Operators lift a wafer pod by hand, and we need the grip for its right side. It must carry 170 N upward on its own.

Measure x outward from the pod's middle plane, y rearward from the wafers' axis and z up from the underside of the base.

- The shell's side wall stands at x 178 (y -133), 174 (y -83), 172 (y 58) and 168 (y 88). Leave at least 20 mm in front of it for gloved fingers.
- Six bosses on that wall end at x 186. They are 12 mm across with 4.1 mm screw holes, for 4.8 x 13 mm tapping screws with heads 9.1 mm across and 4 mm high. Four are at y -108, z 49, 97, 145 and 193; two are at y 48, z 53 and 97.
- The door frame ends at y -134.5, and the base's rim comes up to z 21.
- Stocker bays allow nothing beyond x 215.

The pod is washed in water at 70 °C. Plan for 20,000 a year.

A hand's pull has to reach six screws through a part that stays within 29 mm of the bosses' ends. At 20,000 a year a mould pays, and PC is tough and stands the 70 °C wash. Grip and mounting plate are therefore one moulding.

The grip is a web 3 mm thick and 32 mm wide, arched 11 mm off the plate's inner face. That puts its underside at x 197, 23 mm from the shell. Taken as a 170 mm beam on two supports, the web sees 170 x 170 / 4 / (3 x 32² / 6) = 14 MPa, low for PC.

Fins 1.9 mm thick at the arched web and 1.5 mm at their crests fill the grip out to x 212. They give the hand something to hold without a thick section that would sink. The plate is open behind the grip, over at least 152 x 36 mm, so the tool forms the arch without a slide.

Ribs on the 3 mm plate run from the grip's ends toward the screws, whose heads sit in sunk seats.

The plate's lower edge lies at z 21.5, 0.5 mm above the top of the base's rim. Mouldings vary by some tenths, and if the edge were level with the rim, a high rim would push the holes off their bosses.

The part in build123d (millimetres):

```python
"""Handle right. The program's x and y are the pod's y and z; its z runs outward from the bosses' ends at the pod's x 186."""

from functools import cache
from math import atan2, degrees, radians, tan
from build123d import *

WALL = 3
RIB = 2.2
DRAFT = 1
CLEAR_D = 5.3
SINK_D = 11
BASE_H = 21
PLATE_FOOT = BASE_H + 0.5  # stays clear of a base moulded some tenths high
HANDLE_PLATE = [(-133, PLATE_FOOT), (88, PLATE_FOOT), (88, 74), (64, 80), (64, 124), (80, 136), (80, 160), (50, 168), (42, 118),
                (-8, 116), (-84, 139), (-96, 150), (-96, 203), (-133, 203)]
HANDLE_SCREWS = [*((-108, 49 + 48 * k) for k in range(4)), (48, 53), (48, 97)]
HANDLE_HOLES = [(-68, 54), (-68, 96), (-31, 54), (-31, 106), (21, 54)]
GRIP_AT, GRIP_SLOPE, GRIP_L, GRIP_W, GRIP_LIFT, GRIP_H = (-104, 182), -13, 170, 32, 11, 26
GRIP = Pos(*GRIP_AT) * Rot(0, 0, GRIP_SLOPE)


def slope(angle):
    return tan(radians(angle))


def post(d, height, taper=DRAFT):
    """A round boss or core pin, d across at its foot."""
    return Solid.make_cone(d / 2, d / 2 - height * slope(taper), height)


def block(width, length, radius, height, taper=DRAFT):
    """A drafted block with round corners, width by length at its foot."""
    with BuildPart() as part:
        with BuildSketch():
            RectangleRounded(width, length, radius) if radius else Rectangle(width, length)
        extrude(amount=height)
        draft(part.faces().sort_by(Axis.Z)[1:-1], Plane.XY, taper)
    return part.part


def rib(start, end, height, thick=RIB):
    """A drafted rib from start to end."""
    run = Vector(end) - Vector(start)
    return Pos(Vector(start) + run / 2) * Rot(0, 0, degrees(atan2(run.Y, run.X))) * block(run.length + thick, thick, 0, height)


def bow(lift):
    """The grip's arch along its length, at this height over the plate."""
    return [(-GRIP_L, -1), (-GRIP_L, lift - GRIP_LIFT), (9, lift - GRIP_LIFT), (22, lift), (GRIP_L - 36, lift),
            (GRIP_L - 9, lift - GRIP_LIFT), (2 * GRIP_L, lift - GRIP_LIFT), (2 * GRIP_L, -1)]


@cache
def make_handle_right():
    with BuildPart() as grip:  # a cage of fins on an arched web
        add([rib((2, y), (GRIP_L - 2, y), GRIP_H + 1, 2.4) for y in (-14, -7, 0, 7, 14)])
        add([rib((x, -14), (x, 14), GRIP_H + 1, 2.4) for x in (22, 59, 97, GRIP_L - 36)])
        with BuildSketch(Plane.XZ) as side:
            Polygon((0, 0), (GRIP_L, 0), (GRIP_L, 5), (GRIP_L - 26, GRIP_H), (16, GRIP_H), (0, 5), align=None)
            fillet(side.vertices().group_by(Axis.Y)[-1], 16)
        extrude(amount=GRIP_W, both=True, mode=Mode.INTERSECT)
        with BuildSketch(Plane.YZ):
            RectangleRounded(GRIP_W + 4, 2 * GRIP_H, 14)
        extrude(amount=GRIP_L, mode=Mode.INTERSECT)
        with BuildSketch(Plane.XZ):
            Polygon(*bow(GRIP_LIFT + WALL)[::-1], align=None)
            Rectangle(GRIP_L, GRIP_H, align=Align.MIN, mode=Mode.INTERSECT)
        extrude(amount=GRIP_W / 2, both=True)
        with BuildSketch(Plane.XZ):
            Polygon(*bow(GRIP_LIFT)[::-1], align=None)
        extrude(amount=GRIP_W, both=True, mode=Mode.SUBTRACT)
    with BuildPart() as handle:
        with BuildSketch() as plate:
            Polygon(*HANDLE_PLATE, align=None)
            fillet(plate.vertices(), 3)
            with Locations(GRIP * Pos(GRIP_L / 2, 0)):
                RectangleRounded(GRIP_L - 18, GRIP_W + 4, 4, mode=Mode.SUBTRACT)
            with Locations(*HANDLE_HOLES):
                Circle(5, mode=Mode.SUBTRACT)
        extrude(amount=WALL)
        add(GRIP * grip.part)
        low = PLATE_FOOT + 2
        with Locations((0, 0, 1)):
            add([rib(a, b, height) for a, b, height in (
                ((-130, low), (-130, 200), 6), ((-86, low), (-86, 136), 6), ((-52, low), (-52, 126), 11), ((-8, low), (-8, 113), 11),
                ((35, low), (35, 113), 8), ((61, low), (61, 126), 11), ((85, low), (85, 71), 12),  # uprights
                ((-130, 200), (-101, 200), 8), ((-130, 108), (-86, 108), 9), ((-86, 67), (85, 67), 14), ((-130, 38), (85, 38), 9),  # ledges
                ((-99, 160), (-99, 148), 7), ((-99, 148), (-86, 136), 7.5), ((-86, 136), (-8, 113), 7), ((-8, 113), (61, 113), 7.5),  # round the hand hole
                ((-86, 90), (-52, 67), 4), ((-52, 100), (-8, 67), 4), ((61, 77), (85, 71), 7), ((61, 126), (77, 138), 10), ((77, 138), (77, 157), 8))])
            add(rib((61, 53), (85, 53), GRIP_H - 3, RIB + 0.4))  # side flange for a fork
            with Locations(*HANDLE_SCREWS):
                add(post(SINK_D + 5, 6))
        with Locations(*HANDLE_SCREWS):
            Cylinder(CLEAR_D / 2, 2 * WALL, mode=Mode.SUBTRACT)
            with Locations((0, 0, WALL)):
                add(post(SINK_D, 5, -DRAFT), mode=Mode.SUBTRACT)
    return handle.part


result = make_handle_right()
```
